Under a drone's battery bay run three cross tubes, 28.6 mm in diameter, and ten of these pieces carry the bay's floor on them. From the tube's axis, the floor's underside is 36 mm up. The floor is 1.2 mm sheet, held at each piece by two M4 screws, 11 mm to either side of the tube's axis, which reach 9 mm below the sheet. The batteries weigh 28 kg and a landing doubles that; with the other supports sharing it, no piece sees more than 100 N. The tubes' ends are free when the pieces go on, and their places along the tubes must stay fixed. Outdoor use, 500 a year.

100 N is little for any metal, so the shape comes from the tube, the height and the two screws. I cut it from 12 mm 6061 plate. That is thick enough for an M4 thread with 4 mm of metal on each side, and the whole outline is milled in one go.

The lower half is round, 18 mm in radius, which leaves 3.6 mm round the bore. The upper half runs up straight, 36 mm wide, to a flat top 36 mm above the axis. The bore is 28.7 mm, so the piece slides along the tube and is bonded in place over some 1040 mm². A split clamp would need two more screws.

The threads are 11 mm deep for screws that reach 9. Between them a 12 mm window takes out metal that carries nothing.

The model, in FreeCAD:

```python
"""Tray clamp."""

import FreeCAD as App
import Part
from FreeCAD import Vector

LEAD = 0.5  # lead-in chamfer at one end of the bore
PITCH = {3: 0.5, 4: 0.7, 5: 0.8, 6: 1, 8: 1.25}
GEAR_D = 28.575
GEAR_PLAY = 0.125
CROSS_Z = 668
CLAMP_T = 12
CLAMP_R = 18
CLAMP_SCREW_Y = 11
CLAMP_WINDOW = (25, 12)
BAY_Z = 704
DOWN = Vector(0, 0, -1)


def both(x, y):
    return [(x, y), (x, -y)]


def bore(d, depth, point, way, lead=LEAD):
    return [
        Part.makeCylinder(d / 2, depth, point, way),
        Part.makeCone(d / 2 + lead, d / 2, lead, point, way),
    ]


def tapped(d, depth, point):
    """A blind thread, drilled three pitches deeper."""
    return [
        Part.makeCylinder(d / 2, depth, point, DOWN),
        Part.makeCylinder((d - PITCH[d]) / 2, depth + 3 * PITCH[d], point, DOWN),
    ]


GEAR_BORE = GEAR_D + GEAR_PLAY


def clamp_cuts(thick):
    """The bore for the cross tube, a window over it, and two threads for the floor's screws."""
    cuts = bore(GEAR_BORE, thick, Vector(thick / 2, 0, 0), Vector(-1, 0, 0))
    cuts.append(Part.makeCylinder(CLAMP_WINDOW[1] / 2, thick,
                                  Vector(-thick / 2, 0, CLAMP_WINDOW[0]), Vector(1, 0, 0)))
    for x, y in both(0, CLAMP_SCREW_Y):
        cuts += tapped(4, 11, Vector(x, y, BAY_Z - CROSS_Z))
    return cuts


top = BAY_Z - CROSS_Z
x = -CLAMP_T / 2
left = Vector(x, -CLAMP_R, 0)
right = Vector(x, CLAMP_R, 0)
top_right = Vector(x, CLAMP_R, top)
top_left = Vector(x, -CLAMP_R, top)
profile = Part.Wire([
    Part.Arc(left, Vector(x, 0, -CLAMP_R), right).toShape(),
    Part.LineSegment(right, top_right).toShape(),
    Part.LineSegment(top_right, top_left).toShape(),
    Part.LineSegment(top_left, left).toShape(),
])
clamp = Part.Face(profile).extrude(Vector(CLAMP_T, 0, 0))
for tool in clamp_cuts(CLAMP_T):
    clamp = clamp.cut(tool)

result = clamp.removeSplitter()
Part.show(result)
```
